- Carries the electronics of a restaurant robot, inside its skirt.
- Datum: robot's vertical axis, y rearward.
- Stands on four M6 pillars at (±105, −97), (±105, 27).
- A 40 mm square mast rises at (0, 15). The deck is lowered over its 68 mm round cap, and cables up to 7 mm thick pass beside the mast.
- Units fixed by M4 through 2 mm ears: (±143, −21), (±143, 61), (±70, −9), (±70, 45), (92, −73), (92, −27).
- A mounting rail, 1 mm thick: M4 at (±97, 90).
- A circuit board, 12 above the deck's underside: M3 at (±66, −117), (±66, −35), (−2, −103), (6, −49).
- Room inside the skirt: x ±205, y −195 to 235, corners rounded.
- About 11 N of equipment, and 50 N when plugs are pushed in.
- 300 a year.

The deck is a shelf with many fixing points and little load. A flat sheet of aluminium 5052-H32, laser cut and tapped, suits it and weighs about 0.8 kg.

The threads set the 4 mm thickness. An M4 x 6 screw through a 2 mm ear then fills the whole thread and ends flush, so units can be changed from above with no nut to hold. There are twelve such threads.

The mast opening is 80 mm. With a 2 mm rubber edging it still leaves 76 mm, so the 68 mm cap passes and the cables lie against rubber. Six 4.2 mm seats take clinched standoffs for the board; the two inner ones are offset, so the board fits only one way round.

The outline is 350 x 250 mm with cut corners, which follow the rounded skirt. The pillar holes are 6.6 mm.

The part in FreeCAD (millimetres):

```python
"""Top deck."""

import math

import FreeCAD as App
import Part
from FreeCAD import Vector

TOP_DECK_T = 4
TOP_DECK = [(120, -125), (175, -50), (175, 80), (120, 125)]
UPPER_PILLARS = [(-105, -97), (105, -97), (-105, 27), (105, 27)]
MAST_HOLE = 80
DRIVER, DRIVER_PLACES = (72, 55, 28), [(143, 20, 90), (-143, 20, -90)]
CONVERTER, CONVERTER_PLACE = (44, 40, 20), (-70, 18, 90)
VOICE, VOICE_PLACE = (44, 40, 16), (70, 18, 90)
RADIO, RADIO_PLACE = (36, 24, 12), (92, -50, 90)
EAR = 10
RAIL_Y = 90
RAIL_SCREW_PITCH = 194
CONTROLLER_Y = -76
CONTROLLER_SCREWS = (132, 82)
SOCKETS = {  # middle of each socket on the controller board; the leads of skirt and hatch go to the rear row, which is nearest the hatch
    "right brake": (-54, -37), "right driver": (-37, -37), "front tape": (-19, -37), "tag": (-2, -37), "rear tape": (15, -37), "left driver": (34, -37), "left brake": (52, -37),
    "supply": (-53, 37), "relay": (-40, 37), "hatch": (-23, 37), "loom": (6, 37), "apron": (31, 37), "right lamp": (46, 37), "left lamp": (55, 37),
    "voice": (56, 12), "radio": (56, -2), "release": (59, -13),
}
MAST_Y = 15
CLEAR = {3: 3.4, 4: 4.5, 5: 5.5, 6: 6.6, 8: 9}  # clearance holes of ISO 273


def both_halves(half):
    """A symmetric outline from its half at +x."""
    return [*half, *((-x, y) for x, y in reversed(half))]


def grid(width, height, x=0, y=0):
    return [(x + i * width / 2, y + j * height / 2) for j in (-1, 1) for i in (-1, 1)]


def ears(unit, place):
    """The two screws of a unit that stands at (x, y, turn)."""
    x, y, turn = place
    reach = (unit[0] + EAR) / 2
    return [(x + s * reach * math.cos(math.radians(turn)), y + s * reach * math.sin(math.radians(turn))) for s in (-1, 1)]


def rounded_plate(points, radius, thickness):
    corners = [Vector(x, y, 0) for x, y in points]
    outline = Part.makePolygon(corners + corners[:1])
    plate = Part.Face(outline).extrude(Vector(0, 0, thickness))
    upright = [e for e in plate.Edges if e.BoundBox.ZLength > thickness / 2]
    return plate.makeFillet(radius, upright)


DRIVER_SCREWS = [at for place in DRIVER_PLACES for at in ears(DRIVER, place)]
MODULE_SCREWS = [*ears(CONVERTER, CONVERTER_PLACE), *ears(VOICE, VOICE_PLACE), *ears(RADIO, RADIO_PLACE)]
RAIL_SCREWS = [(s * RAIL_SCREW_PITCH / 2, RAIL_Y) for s in (-1, 1)]
CONTROLLER_HOLES = [*grid(*CONTROLLER_SCREWS), *((SOCKETS[name][0], math.copysign(27, SOCKETS[name][1])) for name in ("tag", "loom"))]  # two carry the middle sockets, and let the board fit one way only
STANDOFFS, STANDOFF_D = [(x, CONTROLLER_Y + y) for x, y in CONTROLLER_HOLES], 4.2
TAPPED = {
    "top deck": {4: MODULE_SCREWS + RAIL_SCREWS + DRIVER_SCREWS},
}


def holes(places, diameter):
    return [Part.makeCylinder(diameter / 2, TOP_DECK_T + 2, Vector(x, y, -1)) for x, y in places]


deck = rounded_plate(both_halves(TOP_DECK), 15, TOP_DECK_T)
deck = deck.cut([
    *holes([(0, MAST_Y)], MAST_HOLE),
    *holes(UPPER_PILLARS, CLEAR[6]),
    *holes(STANDOFFS, STANDOFF_D),
    *holes(TAPPED["top deck"][4], 4),
])

result = deck
Part.show(result)
```
